A 90 mm square culture dish rides on this carrier while a clinostat's table turns it upside down at up to 233 rpm; dish and carrier together then pull outward with 8 N. Take the table's face as z = 0 and its centre as the origin. The carrier lies on a foam pad, 108 × 145 × 12 mm, that should be pressed by about 0.5 mm.

On one side, a fixed stop has its edge at x = -57.5, with notches under it 2 mm high, 20.3 mm wide and at least 6 mm deep at y = ±20. On the other, a thumb screw M5 at x = 63 clamps down to the table. Bars leave 146 mm free along y. Rubber bands can loop over six hooks, held by M3 screws at x = -42, 0 and 42, y = ±67. The air is damp, at 37 °C; 60 a year.

One screw should free the tray, so its other side hooks in. Two feet, 20 mm wide, reach 3 mm under the stop. The pad pushes them up against the notches' roofs, which takes out the rattle, and the tray hinges out once the screw is gone.

I make it from 1 mm stainless 304, laser cut and bent. The top is 108 × 145 mm, like the pad, with its upper face at z = 12.5, so the pad is squeezed to 11.5 mm. 

Opposite the feet, an ear 14 mm wide steps down to the table, with a 5.5 mm hole for the screw. Two short lugs on the feet's side, bent 5 mm down, keep the pad in place. Six 3.4 mm holes take the hooks' screws.

The model, in CadQuery:

```python
"""Tray. It lies on the pad, with its two feet hooked under the side stop and its ear on the table at z = 0."""

import cadquery as cq

SHEET = 1  # the tray's thickness
STOP_X = 63
STOP_W = 11
STOP_NOTCH = 2
KNOB_THREAD = 5
PAD = (108, 145, 12)
PAD_R = 3
PAD_SQUEEZE = 0.5
TRAY_LEG, TRAY_EAR, TRAY_EAR_W, TRAY_HOLE = 56.5, 69, 14, 4
TRAY_TAB_W, TRAY_TAB_Z, TRAY_LUG_Z, TRAY_LUG_L = 6, 22, 66, 5
TRAY_FOOT_W, TRAY_FOOT_H, TRAY_FOOT_Z, TRAY_FOOT_REACH = 20, 8, 20, 3
HOOKS = [(x, z) for x in (-42, 0, 42) for z in (-67, 67)]
CLEAR = {2.5: 2.9, 3: 3.4, 4: 4.5, 5: 5.5}


def pair(a, b):
    return [(-a, b), (a, b)]


TRAY_TOP, TRAY_TOE = PAD[2] - PAD_SQUEEZE + SHEET, STOP_X - STOP_W / 2 + TRAY_FOOT_REACH
BEND = 2 * SHEET  # outside radius of the bends; the inside radius is SHEET

# The section of the bent sheet
tray = (
    cq.Workplane("XZ")
    .moveTo(-TRAY_TOE, STOP_NOTCH)
    .hLineTo(-TRAY_LEG - SHEET)
    .tangentArcPoint((SHEET, SHEET))
    .vLineTo(TRAY_TOP - BEND)
    .tangentArcPoint((BEND, BEND))
    .hLineTo(TRAY_LEG - BEND)
    .tangentArcPoint((BEND, -BEND))
    .vLineTo(BEND)
    .tangentArcPoint((SHEET, -SHEET))
    .hLineTo(TRAY_EAR)
    .vLineTo(0)
    .hLineTo(TRAY_LEG + SHEET)
    .tangentArcPoint((-BEND, BEND))
    .vLineTo(TRAY_TOP - BEND)
    .tangentArcPoint((-SHEET, SHEET))
    .hLineTo(-TRAY_LEG + BEND)
    .tangentArcPoint((-SHEET, -SHEET))
    .vLineTo(STOP_NOTCH + SHEET)
    .tangentArcPoint((-BEND, -BEND))
    .hLineTo(-TRAY_TOE)
    .close()
    .extrude(PAD[1] / 2, both=True)
)

# The outline from above, with the holes
outline = (
    cq.Sketch()
    .rect(*PAD[:2])
    .vertices()
    .fillet(PAD_R)
    .reset()
    .push([(-TRAY_TOE / 2, 0)])
    .rect(TRAY_TOE, 2 * TRAY_LUG_Z + TRAY_TAB_W)
    .reset()
    .push([(TRAY_EAR / 2, 0)])
    .rect(TRAY_EAR, TRAY_EAR_W)
    .reset()
    .clean()
    .push([(0, 0)])
    .circle(TRAY_HOLE / 2, mode="s")
    .reset()
    .push([(STOP_X, 0)])
    .circle(CLEAR[KNOB_THREAD] / 2, mode="s")
    .reset()
    .push(HOOKS)
    .circle(CLEAR[3] / 2, mode="s")
    .reset()
)
tray = tray.intersect(cq.Workplane("XY").placeSketch(outline).extrude(TRAY_TOP))

# of this side only the feet, their legs and two lugs for the pad are left
side = cq.Sketch().push([(0, TRAY_TOP / 2)]).rect(PAD[1], TRAY_TOP).reset()
for y, width, low, high in (
    (TRAY_FOOT_Z, TRAY_FOOT_W, 0, TRAY_FOOT_H),
    (TRAY_TAB_Z, TRAY_TAB_W, 0, TRAY_TOP),
    (TRAY_LUG_Z, TRAY_TAB_W, TRAY_TOP - TRAY_LUG_L, TRAY_TOP),
):
    side = side.push(pair(y, (low + high) / 2)).rect(width, high - low, mode="s").reset()
tray = tray.cut(cq.Workplane("YZ").workplane(offset=-TRAY_TOE).placeSketch(side).extrude(TRAY_TOE - PAD[0] / 2))

result = tray
```
